A small quadcopter carries its battery strapped under a plastic frame. This part sits between the two and stops the pack from sliding.
- It fixes to a flat, downward-facing floor of 15.8 x 20.8 mm with corners of 3.4 mm radius, and must stay inside its edge.
- The pack weighs 50 g and is pulled up against it by a strap. It must not slip when the craft bumps a wall at 1.5 m/s.
- Rests for the pack's ends lie 1.2 mm below the floor. The strapped pack should stay 0.2 to 0.5 mm clear of them.
- Packs are changed many times a day, in dry air up to 40 C.
- It is fitted by hand, without tools or waiting time.
- 3,000 a year, at the lowest cost.

Friction under a strap is a job for rubber, and fitting without tools or waiting suggests a self-adhesive strip. The rests settle the thickness: 1.5 mm puts the pack 0.3 mm below them, inside the allowed range.

The outline is 14 x 19 mm, which leaves 0.9 mm to the floor's edge all round, enough to place it by eye. It still gives the pack about 258 mm² to grip. The corners are rounded to 3 mm, since a sharp corner is where a stuck pad starts to peel when packs are dragged in and out.

With one thickness, no holes and a plain outline, a steel-rule die cuts it from the strip in one stroke. That die is cheap, which suits a part that should cost next to nothing.

The model, in OpenSCAD:

```openscad
// Grip pad.

$fn = 96;

pad = [14, 19, 1.5];  // grip pad
pad_corner = 3;

linear_extrude(pad[2])
    offset(r = pad_corner)
        square([pad[0] - 2 * pad_corner, pad[1] - 2 * pad_corner], center = true);
```
